Sensors on a van's particulate filter connect through small threaded ports on its exhaust pipes. Design the port fitting.

- It stands square on a pipe 60 mm outside with a 1.5 mm wall, over a 9 mm round hole. The pipe is ferritic stainless.
- Datum: the pipe's outer skin at the hole's centre. The fitting may reach 20 mm outward and 1 mm past the pipe's inner face.
- A union nut, M12 x 1.5, screws over it and presses a 60 degree metal cone into its outer end. That joint must seal without rubber.
- The passage is at least 5 mm across.
- It must stay gas-tight at 0.6 bar with gas at up to 650 °C, bear the tightening of the nut, and resist road salt.
- Each filter has three, so 9,000 a year.

A round part with a thread and a seat is lathe work: I turn it complete from stainless bar in one chucking, so thread, bore and seat share an axis. It will be welded to the pipe, so I choose stabilised 430Ti and avoid free-cutting grades, which crack in the weld.

The body is 12 mm across for the M12 thread and 14 mm tall, which leaves a plain foot for the weld bead. Below the shoulder an 8.7 mm spigot, 2 mm long, drops into the 9 mm hole and centres the boss. It ends 0.5 mm inside the pipe.

A 6 mm bore runs right through. At the top it opens to an 8 mm countersink of 60 degrees, which matches the union's cone, and a 1 mm chamfer starts the nut. I leave off a hexagon. That keeps the bar small, but the weld must take the full tightening torque.

The part in OpenSCAD (millimetres):

```openscad
// Sensor boss. The shoulder is at z = 0; the spigot below it stands in the pipe's port.

$fn = 96;

BOSS_D = 12;
BOSS_L = 14;
BOSS_CHAMFER = 1;
BOSS_BORE = 6;
BOSS_SEAT_D = 8;
BOSS_SEAT_ANGLE = 60;
SPIGOT_D = 8.7;
SPIGOT_L = 2;

seat_depth = (BOSS_SEAT_D - BOSS_BORE) / 2 / tan(BOSS_SEAT_ANGLE / 2);

module boss() {
    rotate_extrude()
        polygon([
            [BOSS_BORE / 2, -SPIGOT_L],
            [SPIGOT_D / 2, -SPIGOT_L],
            [SPIGOT_D / 2, 0],
            [BOSS_D / 2, 0],
            [BOSS_D / 2, BOSS_L - BOSS_CHAMFER],
            [BOSS_D / 2 - BOSS_CHAMFER, BOSS_L],
            [BOSS_SEAT_D / 2, BOSS_L],
            [BOSS_BORE / 2, BOSS_L - seat_depth]
        ]);
}

boss();
```
